We need one half of a hollow thigh for a toy's walking leg, the half that faces the chassis. Take the hip axis as origin, x and y in the seam plane and depth measured from the seam toward -z.

The thigh rocks about 45 degrees on a 5 mm hip pin. Next to it on that pin is another lever, whose face lies 2.45 deep. The opposite half brings 4 mm pins, 1.95 past the seam, at (14.4, 16.0) and (-14.4, 16.0). Each pin carries a link 2 mm thick and 3.4 wide, with a 6.8 mm eye, centred on the seam, and is drilled for a 2 mm tapping screw.

The first link swings between 268 and 358 degrees, the second between 232 and 276. A fixed plate passes 9.5 deep. The leg carries 13 N when someone leans on the toy. It's seen from all sides, and we make 400,000 a year.

A shell this size, in these numbers and on show, is injection-moulded ABS. It is a smooth kidney shape with 1.5 mm walls, 8.5 deep, and its two screw bosses reach 9.3, just inside the plate.

Each boss does three jobs. Its inner face stops 1.15 from the seam and leaves the link 0.15 mm of side play. A 4.2 mm socket takes the end of the other half's pin, so the pin is held at both ends. A 4.2 mm counterbore seats the screw head 3.2 from the seam, with 1.25 mm of plastic under it.

Fan-shaped notches in the seam let the links through their swings with 0.3 mm beside the bar. A short arm runs to the hip and ends in an 8 mm hub with a nominal 5.2 bore. The hub is only 2.35 deep, which leaves 0.1 mm to the lever beside it. Everything opens along one direction, so the mould needs no slides.

The model, in build123d:

```python
"""Thigh screw half B. The seam is z = 0 and depth runs toward -Z: the half is built toward +Z and mirrored at the end."""

import functools
import math
from itertools import accumulate
from build123d import *

DRAFT = 1
FINE_DRAFT = 0.6
SMALL_WALL = 1.5
PLAY, END_PLAY = 0.2, 0.15  # on a pivot's diameter; beside an eye
LEAD_IN = 0.3
GROOVE_W, GROOVE_DEEP = 0.7, 0.4  # panel lines
PILOT, CLEAR, HEAD_ROOM = 1.6, 2.3, 4.2  # holes for 2 mm tapping screws
BOSS_D = 6.6
THIGH_ARM, THIGH_ANGLE = 21.5, 84  # from the hip to each boss; between the bosses
THIGH_SPINE = [(-14.4, 16, 6.6), (-8, 20, 7.7), (0, 21.7, 8.7), (7, 20.8, 9.2), (13, 17.5, 8.8)]  # x, y, radius
THIGH_H, THIGH_BOSS = 8.5, 9.3
RIDGE_START, RIDGE_FULL, RIDGE_W, RIDGE_END, RIDGE_SCALE = -10, -1, 3.7, 18.5, 1.01  # the band down the back of the thigh stands 0.3 proud: x, x, half width, y
LINK_T = 2
LINK_W = 3.4
LINK_PIN = 4
HIP_PIN = 5
HUB_D = 8
HUB_SHORT = 2.35
LEG_SEAT = 3.2  # from the seam to the screw heads
BESIDE = LINK_T / 2 + END_PLAY  # from the seam to a boss's inner face; also the depth of the notches


def polar(radius, angle):
    return Vector(radius, 0).rotate(Axis.Z, angle)


def heading(way):
    return math.degrees(math.atan2(way.Y, way.X))


KNEE, THIGH_TOP = polar(THIGH_ARM, 90 - THIGH_ANGLE / 2), polar(THIGH_ARM, 90 + THIGH_ANGLE / 2)
CUT, KEEP = Mode.SUBTRACT, Mode.INTERSECT


def slope(angle):
    return math.tan(math.radians(angle))


def pin(d, tip, root, draft=FINE_DRAFT, mode=Mode.ADD):
    """A round post or hole along Z at the current locations: d across at tip, and wider by the draft toward root."""
    long, way = abs(root - tip), Plane((0, 0, tip), x_dir=(0.6, 0.8, 0), z_dir=(0, 0, root - tip))
    add(Solid.make_cone(d / 2, d / 2 + long * slope(draft), long, way) if draft else Solid.make_cylinder(d / 2, long, way), mode=mode)


def bore(d, start, end):
    pin(d, start, end, 0, CUT)


def cored(d, bottom, mouth):
    """A drafted hole that is d across at half its depth."""
    pin(d - abs(mouth - bottom) * slope(FINE_DRAFT), bottom, mouth, mode=CUT)


def lead_in(d, at, way, size=LEAD_IN):
    """A chamfer at the mouth of a bore that opens toward +Z (1) or -Z (-1)."""
    pin(d - 0.2, at - way * (size + 0.1), at, 45, CUT)


def nose(d, at, way, size=LEAD_IN):
    """The chamfered end of a pin, which points toward +Z (1) or -Z (-1) and ends at this height."""
    pin(d - 2 * size, at, at - way * size, 45)


def peg(d, tip, root, draft=0):
    """A pin with a chamfered tip."""
    way = math.copysign(1, tip - root)
    pin(d, tip - way * LEAD_IN, root, draft)
    nose(d, tip, way)


def prism(points, plane, length, both_ways=False):
    with BuildPart() as block:
        with BuildSketch(plane):
            add(Face(Wire.make_polygon(points)))
        extrude(amount=length, dir=plane.z_dir, both=both_ways)
    return block.part


def fan(centre, start, end, reach, half_width, height):
    """The room that a bar of this half width sweeps about centre, as a notch in the seam."""
    first, last = polar(half_width, start - 90), polar(half_width, end + 90)
    rim = [first, first + polar(reach, start), polar(1.3 * reach, (start + end) / 2), last + polar(reach, end), last]
    return prism([centre + point for point in rim], Plane.XY.offset(-0.5), height + 0.5)


def pillow(spine, height, inset=0.0, taper=0.0):
    """A smooth half body on z = 0 round a spine of (x, y, radius); its height falls by taper along x."""
    middles = [Vector(x, y) for x, y, _ in spine]
    ways = [heading(middles[min(k + 1, len(spine) - 1)] - middles[max(k - 1, 0)]) for k in range(len(spine))]
    last = len(spine) - 1
    spokes = [*((k, -90) for k in range(last + 1)), (last, -45), (last, 0), (last, 45), *((k, 90) for k in range(last, -1, -1)), (0, 135), (0, 180), (0, 225)]
    rim = [middles[k] + polar(spine[k][2] - 0.8, ways[k] + turn) for k, turn in spokes]
    knots = [0, *accumulate((b - a).length for a, b in zip(rim, rim[1:] + rim[:1]))]
    sections = []
    for t in (k / 6 for k in range(7)):
        weights = (1 - t) ** 3, 3 * t * (1 - t) ** 2, 3 * t * t * (1 - t), t**3
        wide, high = (sum(w * v for w, v in zip(weights, values)) for values in ((1, 0.97, 0.74, 0.3), (0, 0.58, 0.97, 1)))
        flat = [middles[k] + polar((spine[k][2] - inset) * wide, ways[k] + turn) for k, turn in spokes]
        sections.append(Wire([Edge.make_spline([(p.X, p.Y, high * (height - inset - taper * p.X)) for p in flat], periodic=True, parameters=knots)]))
    return Solid.make_loft(sections)


def leg_room(body, bosses):
    with BuildPart() as room:
        add(body)
        with Locations(*bosses):
            pin(BOSS_D - 0.3, BESIDE, THIGH_H, mode=CUT)
    return room.part


def screw_seat(top):
    """In the screw half: a counterbore, and a socket for the end of the other half's pin."""
    pin(HEAD_ROOM, LEG_SEAT, top + 0.1, mode=CUT)
    lead_in(HEAD_ROOM, top, 1)
    bore(CLEAR, 0, LEG_SEAT + 0.1)
    bore(LINK_PIN + PLAY, 0, BESIDE + 0.8)


def link_pin(top):
    """In the plain half: a pin that carries a link's eye and takes the screw."""
    peg(LINK_PIN, -BESIDE - 0.8, BESIDE)
    cored(PILOT - 0.05, top - SMALL_WALL, -BESIDE - 0.9)


def thigh_slots():
    return [fan(THIGH_TOP, 232, 276, 10, LINK_W / 2 + 0.3, BESIDE), fan(KNEE, 268, 358, 10, LINK_W / 2 + 0.3, BESIDE)]


@functools.cache
def thigh_half(screwed, hub):
    with BuildPart() as gills:
        with BuildSketch(Plane.XY.offset(THIGH_H - 3)):
            with Locations(Location((2.2, 18.6), 62), Location((5.2, 18), 62)):
                SlotOverall(5.5, GROOVE_W + 0.4)
        extrude(amount=4)
        add(pillow(THIGH_SPINE, THIGH_H, GROOVE_DEEP), mode=CUT)
    with BuildPart() as ridge:
        with BuildSketch(Plane.XZ.offset(-RIDGE_END)):
            with BuildLine():
                TangentArc((RIDGE_FULL, RIDGE_W), (RIDGE_START, -0.5), tangent=(-1, 0))
                Polyline((RIDGE_START, -0.5), (25, -0.5), (25, RIDGE_W), (RIDGE_FULL, RIDGE_W))
            make_face()
        extrude(amount=15, dir=(0, 1, 0))
        add(pillow(THIGH_SPINE, THIGH_H).scale(RIDGE_SCALE), mode=KEEP)
    with BuildPart() as thigh:
        add([pillow(THIGH_SPINE, THIGH_H), ridge.part])
        with BuildSketch():  # the arm to the hip
            with Locations((0, 7.3)):
                Rectangle(6.4, 14.6)
        extrude(amount=2.2, taper=DRAFT)
        pin(HUB_D, hub, 0, DRAFT)
        with Locations(KNEE, THIGH_TOP):
            pin(BOSS_D - 0.3, THIGH_BOSS, THIGH_BOSS - 4.5, 2)
        add(leg_room(pillow(THIGH_SPINE, THIGH_H, SMALL_WALL), (KNEE, THIGH_TOP)), mode=CUT)
        add([gills.part, *thigh_slots()], mode=CUT)
        cored(HIP_PIN + PLAY, 0, hub)
        lead_in(HIP_PIN + PLAY, hub, 1)
        with Locations(KNEE, THIGH_TOP):
            (screw_seat if screwed else link_pin)(THIGH_BOSS)
    return thigh.part


part = thigh_half(True, HUB_SHORT)
side = -1

result = part if side > 0 else mirror(part, Plane.XY)
```
